Three inductive sensors tell a sliding carriage where its stroke ends and where home is. This piece holds one of them upright beside a steel box beam with 4 mm walls. The sensor has an M12 × 1 barrel 80 mm long and two nuts, 17 and 18 mm across flats. Its axis must stand 28 mm out from the beam's side face, so that a tongue on the carriage passes over it. The tongue's underside runs 55 mm above the beam's top; the gap of 2.5 mm is set with the nuts. The beam's side is 200 mm high, and there are more than 150 mm free beside it. The only load is a 40 g sensor and the shaking of a carriage that reverses 30 times a minute. At three per machine, make 36 a year.

A shelf on the side of a beam is a short length of angle. I saw 40 mm from 50 × 50 × 4 steel angle and drill one hole. Steel, because it is welded to a steel beam and painted with it; a screwed bracket would need threads in a thin tube wall and could shift.

The hole is 12.5 mm, a free fit for the M12 barrel, and its centre is 28 mm from the outer face of the upright leg, which lies on the beam. The 17 mm nut, under the shelf, is about 20 mm over its corners, so it clears the inside of that leg by about 14 mm, enough for a thin spanner. Beyond the hole's edge nearly 16 mm of shelf remain.

The shelf's top goes 10 mm below the beam's top, with the upright leg hanging down. The barrel then reaches 13.5 mm below the shelf, of which the nut takes 5. Height needs no great accuracy from the weld: the two nuts move the sensor along its thread to set the gap.

The model, in CadQuery:

```python
"""Sensor angle. X points out from the beam, Y down and Z along it; the beam's face is at x = 0 and the shelf's top at y = 0."""

import cadquery as cq

BEAM_WIDTH = 100
RAIL_X = 200
SENSOR_X = 278
SENSOR_ANGLE, SENSOR_ANGLE_WALL, SENSOR_ANGLE_LENGTH, SENSOR_HOLE = 50, 4, 40, 12.5


def angle_section(size, wall, length):
    return (
        cq.Workplane("XY")
        .polyline([(0, 0), (size, 0), (size, wall), (wall, wall), (wall, size), (0, size)])
        .close()
        .extrude(length / 2, both=True)
    )


def make_sensor_angle():
    hole = (
        cq.Workplane("ZX")
        .moveTo(0, SENSOR_X - RAIL_X - BEAM_WIDTH / 2)
        .circle(SENSOR_HOLE / 2)
        .extrude(SENSOR_ANGLE_WALL)
    )
    return angle_section(SENSOR_ANGLE, SENSOR_ANGLE_WALL, SENSOR_ANGLE_LENGTH).cut(hole)


result = make_sensor_angle()
```
